A setter swings the workhead of a gear cutting machine about a vertical pivot by cranking a pinion, and this part is what the pinion climbs along. All radii are from the pivot.

The pinion has 18 teeth of module 5 and 20 degrees, its axis at radius 785 mm. It travels from -39 to +46 degrees. The part lies in a turned seat of the base, from radius 690 to the base's rim at 730, its floor 27 mm below the base's top. The swivel slides over that top, so nothing may stand above it.

The crank gives at most 50 N m, by hand, a few times a week. Chips and oil get there. 30 a year.

With the pinion's axis at 785 mm and its pitch radius 45 mm, the pitch radius here is 740 mm, a circle of 296 teeth. Only 85 degrees are used, so I cut 76 teeth, from -43.2 to +49.3 degrees. That leaves over two teeth spare at each end, and the ends fall in the middle of gaps.

The tooth force is 50 / 0.045 = 1.1 kN on a 25 mm face, light enough for unhardened C45. It is milled from plate and hobbed as a sector.

The inner edge follows the seat at 690 mm. The tooth roots are at 733.75 mm, just outside the base's rim, so the pinion passes without touching the base. At 25 mm thick, the top stays 2 mm below the sliding face. Six M10 screws on radius 710 mm sit in counterbores, with their heads another 2 mm down.

The model, in CadQuery:

```python
"""Curved rack. The z axis is the pivot's; z = 0 is the floor under the machine, and the base's top lies at z = 790."""

import math
import cadquery as cq


def polar(radius, angle):
    return radius * math.cos(math.radians(angle)), radius * math.sin(math.radians(angle))


CLEAR = {4: 4.5, 5: 5.5, 6: 6.6, 8: 9, 10: 11, 12: 13.5, 16: 17.5, 20: 22, 24: 26}
CAP_HEAD = {4: (7, 3), 5: (8.5, 4), 6: (10, 5), 8: (13, 6), 10: (16, 8), 12: (18, 10), 16: (24, 14), 20: (30, 17), 24: (36, 19)}  # ISO 4762: head, key
BACKLASH = 0.15
RACK_MODULE = 5
RACK_TEETH = 296
RACK_SPAN = range(-35, 41)
RACK_INNER = 690
RACK_Z = (763, 788)
SCREW_D, SCREW_GRIP = 10, 13
SCREW_PLACES = [polar(RACK_INNER + 20, angle) for angle in range(-40, 47, 17)]


def tooth_flank(module, teeth, backlash):
    """Three points (radius, angle from the tooth's middle) of a 20 degree involute flank, from root to tip."""
    pitch, slope = module * teeth / 2, math.radians(20)
    base, tip, root = pitch * math.cos(slope), pitch + module, pitch - 1.25 * module
    half = (math.pi * module / 2 - backlash) / (2 * pitch)

    def on_involute(r):
        angle = half + math.tan(slope) - slope - math.tan(math.acos(base / r)) + math.acos(base / r)
        return r, math.degrees(angle)

    return [on_involute(root + (tip - root) * (k / 2) ** 1.5) for k in range(3)]


def rack_angles():
    """The rack ends in the middle of a gap."""
    return [360 * tooth / RACK_TEETH for tooth in (RACK_SPAN[0] - 0.5, RACK_SPAN[-1] + 0.5)]


(root, foot), (middle, waist), (tip, crest) = tooth_flank(RACK_MODULE, RACK_TEETH, BACKLASH)
step = 360 / RACK_TEETH
start, end = rack_angles()
half_gap = step / 2 - foot

profile = (
    cq.Workplane("XY", origin=(0, 0, RACK_Z[0]))
    .moveTo(*polar(RACK_INNER, start))
    .lineTo(*polar(root, start))
    .threePointArc(polar(root, start + half_gap / 2), polar(root, start + half_gap))
)
for tooth in RACK_SPAN:
    angle = tooth * step
    profile = (
        profile
        .threePointArc(polar(middle, angle - waist), polar(tip, angle - crest))
        .threePointArc(polar(tip, angle), polar(tip, angle + crest))
        .threePointArc(polar(middle, angle + waist), polar(root, angle + foot))
    )
    if tooth != RACK_SPAN[-1]:
        profile = profile.threePointArc(polar(root, angle + step / 2), polar(root, angle + step - foot))

rack = (
    profile
    .threePointArc(polar(root, end - half_gap / 2), polar(root, end))
    .lineTo(*polar(RACK_INNER, end))
    .threePointArc(polar(RACK_INNER, (start + end) / 2), polar(RACK_INNER, start))
    .close()
    .extrude(RACK_Z[1] - RACK_Z[0])
)

# Clearance holes, with counterbores down to the heads' seats
result = (
    rack
    .copyWorkplane(cq.Workplane("XY", origin=(0, 0, RACK_Z[1])))
    .pushPoints(SCREW_PLACES)
    .cboreHole(CLEAR[SCREW_D], CAP_HEAD[SCREW_D][0] + 2, RACK_Z[1] - RACK_Z[0] - SCREW_GRIP)
)
```
